- Carries a gear motor beside a spindle housing and sets the tension of the belt between them.
- Datum: motor shaft axis, z 0 at the housing's flat top; the spindle is at x -98.8.
- The motor hangs below with its face at z 0: NEMA 17, 42 mm square, pilot 22 mm, four M3 on 31 × 31 mm, 0.34 kg.
- The housing ends at x -22.8. Its four M4 threads are at x -65.8 and -42.8, y ±9. A bearing retainer round the spindle, from z 0.5 to 3.5, reaches to x -75.8; the plate must stay clear of it over its whole travel.
- The belt's lower edge is at z 9.5. Its two spans run from 13 mm off the centre line at the motor to 20 mm at the spindle.
- A cover wall is at y -23.5.
- Tension: 120 N pulled along +x while the screws are tightened, with 1.5 mm of travel each way.
- Stall: 200 N belt pull at z 15.5. Clean room, 60 a year.

A flat plate is enough, since motor face and housing top share one plane. It is laser cut from 5 mm 5052-H32, with the motor's screw holes drilled afterwards.

The belt pulls 13 mm above the plate's middle: 200 × 13 = 2.6 N m. At the housing's edge the plate is 46 mm wide, so bending is 2,600 / 192 = 14 MPa.

The four M4 slots, with 3 mm of travel, lie inside the belt's loop. Their cap heads on washers reach z 9.8, slightly above the belt's lower edge, so they could not sit under a span. A 9 mm washer ends 13.5 mm from the centre line and stays clear of the teeth.

A lug at the free end has a 5 mm eye on the centre line. A spring balance hooked in there pulls straight along the belt, so the tension is measured and the motor isn't drawn askew. A 22.4 mm hole centres the motor.

The model, in build123d:

```python
"""Swing motor plate. It slides on the spindle housing; a spring balance in its eye pulls the belt taut with 120 N while the screws are tightened."""

from build123d import *

CLEAR = {2: 2.4, 3: 3.4, 4: 4.5, 5: 5.5}
PLATE_R = 3
AXIS_X = -57
MOTOR_W = 42
MOTOR_HOLES = 31
MOTOR_PILOT = 22
MOTOR_PLATE_T, PILOT_HOLE, TENSION_TRAVEL = 5, MOTOR_PILOT + 0.4, 3
HOUSING_R = 23
SWING_SPAN = 98.8
SWING_MOTOR_X = AXIS_X + SWING_SPAN
PLATE_REAR, PLATE_SCREWS = -32, [(x, side * 9) for x in (-24, -1) for side in (-1, 1)]  # screws and washers lie between the belt's spans
PLATE_EYE_X, PLATE_EYE_D, PLATE_LUG_W = 26, 5, 15


def corners(length, width=None):
    return [(u * length / 2, v * (width or length) / 2) for u in (-1, 1) for v in (-1, 1)]


def middle(span):
    return sum(span) / 2


def extent(span):
    return span[1] - span[0]


def rectangle(u, v, radius=0, mode=Mode.ADD):
    """A rectangle between two limits each way, in the open sketch."""
    with Locations((middle(u), middle(v))):
        if radius:
            RectangleRounded(extent(u), extent(v), radius, mode=mode)
        else:
            Rectangle(extent(u), extent(v), mode=mode)


def motor_face():
    """NEMA 17 pilot and screw holes, in the open sketch."""
    Circle(PILOT_HOLE / 2, mode=Mode.SUBTRACT)
    with Locations(*corners(MOTOR_HOLES)):
        Circle(CLEAR[3] / 2, mode=Mode.SUBTRACT)


with BuildPart() as plate:
    with BuildSketch():
        rectangle((PLATE_REAR - SWING_MOTOR_X, MOTOR_W / 2), (-HOUSING_R, HOUSING_R), PLATE_R)
        SlotCenterToCenter(2 * PLATE_EYE_X, PLATE_LUG_W)
        with Locations((PLATE_EYE_X, 0)):
            Circle(PLATE_EYE_D / 2, mode=Mode.SUBTRACT)
        motor_face()
        with Locations(*[(x - SWING_MOTOR_X, y) for x, y in PLATE_SCREWS]):
            SlotCenterToCenter(TENSION_TRAVEL, CLEAR[4], mode=Mode.SUBTRACT)
    extrude(amount=MOTOR_PLATE_T)

result = plate.part
```
